- Joins the two sides of a filing pedestal at the floor and holds two levelling glides. One lies at the front, where it shows as the toe, and one at the back: 40,000 a year.
- Datum for each place: middle of its front top edge.
- Side walls: inner faces 189.7 left and right. At the front, their turned-in edges leave 357 between them. At the bottom they turn in 12 as well, 21.7 down.
- Back wall: inner face 88 back at the rear place, where the channel is welded to it.
- Drawer uprights stand on the top from 167.1 outward. Leaving out their wall flanges, the front pair spans 31 to 85 back. The rear pair spans 5.5 to 59.5, with a groove 25 wide and 3.4 deep centred 32.5 back.
- The file drawer's sides are 154 left and right.
- Glides: 7.94 mm studs in nuts 14 square and 6.5 high; a stud can stand 49 above the top. The floor is at least 24.5 down.
- Load: up to 850 N on one glide. Dry office.

The stud has to rise between the drawer and the upright, so I place its 9 mm hole first: 164 out and 26 back. There it clears the drawer's side by 6 mm and the front upright by 1 mm, and at the rear its outer edge runs up in the upright's groove. One piece therefore serves both places.

The upright stands within 6 mm of the stud, so the 850 N goes almost straight up and bends the channel little. I make the channel 88 wide, so that the front upright rests on it, all but its rear wall flange.

It is 1.52 mild steel with the long edges turned down 21, which stiffens it and covers the nuts at the toe. Its body is 356.5 long, to pass between the side walls' edges; tabs at the ends reach the walls for spot welds. It is pierced and folded in a progressive die, the tabs on a brake. The nuts' threads are masked for powder coating.

CAD program (CadQuery, mm):

```python
"""Base channel. The origin is the middle of its top, 44 behind the datum."""

import cadquery as cq

T = 0.76  # 22 gauge: panels, fascia, drawer bodies
TB = 1.52  # 16 gauge: base channels, front rail
R, GAP = 1, 0.5  # inside radius of bends; room between flanges
CORNER_B = R + TB + GAP  # a flange stops so far short of a corner
W = 381
JAMB = 12
WALL_X = W / 2 - T
BASE_H = 21
BASE_W = 88
GLIDE_X = 164
GLIDE_Y = 26
STUD_CLEAR = 9


def both(x, *rest):
    """A place and its mirror image across the middle."""
    return [(-x, *rest), (x, *rest)]


def folded(plane, x, t, length, r=R):
    """Sheet bent down at -x and x, reaching equally to both sides of the plane."""
    ro = r + t  # outside radius of bends
    return (
        cq.Workplane(plane)
        .moveTo(-x, -BASE_H)
        .lineTo(-x, -ro)
        .tangentArcPoint((ro, ro))
        .lineTo(x - ro, 0)
        .tangentArcPoint((ro, -ro))
        .lineTo(x, -BASE_H)
        .lineTo(x - t, -BASE_H)
        .lineTo(x - t, -ro)
        .tangentArcPoint((-r, r))
        .lineTo(-x + ro, -t)
        .tangentArcPoint((-r, -r))
        .lineTo(-x + t, -BASE_H)
        .close()
        .extrude(length / 2, both=True)
    )


# At the front it is the toe rail; a second one lies against the back
channel = (
    folded("YZ", BASE_W / 2, TB, W - 2 * JAMB - GAP)
    .union(folded("XZ", WALL_X, TB, BASE_W - 2 * CORNER_B))
    .copyWorkplane(cq.Workplane("XY"))
    .pushPoints(both(GLIDE_X, GLIDE_Y - BASE_W / 2))
    .hole(STUD_CLEAR)
)

result = channel
```
